- Front half of a toy aircraft's pitching camera head. It holds the camera and the lens surround.
- Datum: the pivot axis and the head's mid-plane; "forward" is measured from the axis along the lens.
- Rear half: meets this one in the plane of the axis. Its outline there is 16.4 mm wide and 20.0 high, centred on the axis, with corners cut 2.3 across by 2.9 down at the top and 1.5 by 1.5 at the bottom. It carries both pivots, 3.0 mm in diameter on the right, looking forward, and 4.6 on the left. Four tongues, 1.1 mm wide, reach 1.5 mm into this half at 4 mm either side of the mid-plane, their outer faces 8.7 above and below the axis.
- Camera: body 8 × 8 × 3.3 mm, its front face 8.0 forward; lens 6.6 in diameter, reaching 9.5 forward.
- Lens surround: 12.9 in diameter, from 9.2 to 11.9 forward.
- The head turns 90° up and down between a cheek 8.55 from the mid-plane and, on the 4.6 pivot's side, a plate 8.4 from it.
- Children twist it by hand, with up to 60 mN·m at its end stops; falls from 1 m.
- 200,000 a year.

The half must place the lens and take knocks, so I mould it in black ABS, which glues well to the rear half. It is 16.4 mm wide, which leaves 0.35 mm to the cheek and 0.2 mm to the plate. Everything draws along the lens axis, so the mould needs no slides.

The front wall is 1.2 mm thick, with a 6.8 mm hole for the lens. Behind it four short fences stand 0.1 mm off the camera's body and centre it while its glue sets. In front, a 15 mm barrel holds the lens surround in a pocket that tapers from 13.15 to about 13.05 mm. The barrel ends 12.0 forward, so its rim stands 0.1 mm proud of the surround and meets the floor first.

Half-round notches in the side walls clear the pivots by 0.05 mm all round. The inner walls pass just outside the rear half's tongues, which with the notches align the seam up and down. Sideways nothing does: the tongues can shift about 0.7 mm before they meet a wall, and the plate is only 0.2 mm away. So the halves must be glued in a nest that holds their sides flush within 0.1 mm. The top front edge is bevelled.

CAD program (CadQuery, mm):

```python
"""Camera front."""

import math
import cadquery as cq


def tan(degrees):
    return math.tan(math.radians(degrees))


HEAD_WALL = 1.2
DRAFT = 1.0
PIVOT_D = 3.0
HEAD_W, HEAD_H, HEAD_FRONT, HEAD_FLAT = 16.4, 20.0, 9.2, 11.8
BARREL_D = 15.0
BARREL_END = 12.0
BEZEL_D = 12.9
CAMERA_W = 8.0
LENS_D = 6.6
DRIVE_D = 4.6


def turned(points):
    """An outline of (radius, z) points, revolved about z."""
    return cq.Workplane("XZ").polyline(points).close().revolve(360, (0, 0), (0, 1))


def cross_hole(x0, x1, y, z, d):
    return cq.Workplane("YZ", origin=(x0, y, z)).circle(d / 2).extrude(x1 - x0)


def head_body(wall=0.0):
    """The front half of the camera head along z, from its seam. Its +y is the head's top."""
    w, h, flat, length = HEAD_W / 2 - wall, HEAD_H / 2 - wall, HEAD_FLAT / 2 - 0.6 * wall, HEAD_FRONT - wall
    right = [(flat + 0.8, -h), (w, -h + 1.5 - 0.4 * wall), (w, h - 2.9 + 0.3 * wall), (flat, h)]
    outline = [*right, *((-x, y) for x, y in right[::-1])]
    cone = turned([(0, 0), (10.6 + length - 0.4 * wall, 0), (10.6 - 0.4 * wall, length), (0, length)])
    return (
        cq.Workplane("XY")
        .polyline(outline)
        .close()
        .extrude(length, taper=DRAFT)
        .intersect(cone.translate((0, -3, 0)))
    )


front = head_body().faces("<Z").edges().chamfer(0.15)

barrel = turned([
    (0, HEAD_FRONT - 0.5),
    (BARREL_D / 2 + 0.05, HEAD_FRONT - 0.5),
    (BARREL_D / 2, BARREL_END - 0.3),
    (BARREL_D / 2 - 0.3, BARREL_END),
    (0, BARREL_END),
])
front = front.union(barrel).cut(head_body(HEAD_WALL))

bezel_r = (BEZEL_D + 0.25) / 2
bezel_seat = turned([
    (0, HEAD_FRONT),
    (bezel_r - (BARREL_END - HEAD_FRONT) * tan(DRAFT), HEAD_FRONT),
    (bezel_r, BARREL_END),
    (0, BARREL_END),
])
lens_hole = (
    cq.Workplane("XY", origin=(0, 0, HEAD_FRONT - HEAD_WALL))
    .circle((LENS_D + 0.2) / 2)
    .extrude(HEAD_WALL)
)
front = front.cut(bezel_seat).cut(lens_hole)

# fence round the camera module
fence = (
    cq.Workplane("XY")
    .center(CAMERA_W / 2 + 0.1 + HEAD_WALL / 2, 0)
    .rect(HEAD_WALL, 4)
    .extrude(1.5, taper=DRAFT)
    .mirror("XY")
    .translate((0, 0, HEAD_FRONT - HEAD_WALL))
)
for i in range(4):
    front = front.union(fence.rotate((0, 0, 0), (0, 0, 1), 90 * i))

front = front.cut(cross_hole(-HEAD_W, -1, 0, 0, PIVOT_D + 0.1))
front = front.cut(cross_hole(1, HEAD_W, 0, 0, DRIVE_D + 0.1))

result = front
```
